Heating oil and cooling water reach the platens of a solar laminator through the customer's pipes, which end in DN50 PN16 flanges. We need the counterpart on the machine's side.

- It mates to EN 1092-1: outside 165 mm, four bolt holes of 18 on a circle of 125, and a raised face of 102.
- The machine's pipe is steel, 60.3 x 4, and comes in square to the flange. It ends 10 behind the sealing face.
- Supply and return lie side by side, 200 apart.
- Oil runs at 4 bar and up to 180 °C, water at 3 bar and 20 °C.
- The joint between pipe and flange must stay tight through daily heating, and must hardly narrow the bore.
- 720 a year are needed.

The standard settles the mating side, so the work lies in the joint with the pipe.

From behind, a socket of 61.5 is bored 11.5 deep. It centres the 60.3 pipe with 0.6 of play all round. Beyond it the bore is 52, against 52.3 in the pipe, so even where the pipe lies against the socket's side, the flow meets a step of only 0.75. The weld runs round the pipe at the flange's back.

The socket is as wide as the bore of the standard's plate flange for this pipe. Steel pipe of 60.3 may measure 1% more, 60.9, and wouldn't enter a closer socket of 60.7. A pipe that stands on the floor strains its weld, first as the weld shrinks and then whenever the thin pipe warms ahead of the flange. So the pipe is pushed to the floor, drawn back 1.5 and welded there, with its end 10 behind the sealing face.

The whole flange is 20 thick, of which the socket leaves 8.5. At 4 bar the liquid pushes on the raised face with at most 0.4 x π / 4 x 102² = 3.3 kN, or 0.8 kN a bolt. The face stands proud, so the bolts press the gasket and not the rim.

S235 welds readily to steel pipe. All but the bolt holes is round, so the flange is turned from a sawn slug in two set-ups, and the holes are drilled in a jig.

The model, in CadQuery:

```python
"""Oil flange. EN 1092-1, DN50 PN16, with a weld socket; the raised face lies on z = 0."""

import cadquery as cq

OIL_FLANGE_T = 20
OIL_BORE = 52
OIL_FLANGE_D, OIL_FACE_D, OIL_FACE_H, OIL_BOLT_CIRCLE, OIL_BOLT_HOLE, OIL_SOCKET = 165, 102, 2, 125, 18, 61.5  # mates to EN 1092-1, DN50 PN16; the socket is as wide as the bore of its plate flange
LEAD_IN = 1
WELD_GAP = 1.5  # between the pipe's end and the socket's floor


flange = (
    cq.Workplane("XY", origin=(0, 0, -OIL_FLANGE_T))
    .circle(OIL_FLANGE_D / 2)
    .extrude(OIL_FLANGE_T - OIL_FACE_H)
    .edges("%CIRCLE")
    .chamfer(LEAD_IN)
    .faces(">Z")
    .workplane()
    .circle(OIL_FACE_D / 2)
    .extrude(OIL_FACE_H)
    .faces(">Z")
    .workplane()
    .hole(OIL_BORE)
    .faces("<Z")
    .workplane()
    .hole(OIL_SOCKET, OIL_FLANGE_T / 2 + WELD_GAP)
    .faces("<Z")
    .edges(cq.selectors.RadiusNthSelector(0))
    .chamfer(LEAD_IN)
    .faces(">Z")
    .workplane()
    .polarArray(OIL_BOLT_CIRCLE / 2, 45, 360, 4)
    .hole(OIL_BOLT_HOLE)
)

result = flange
```
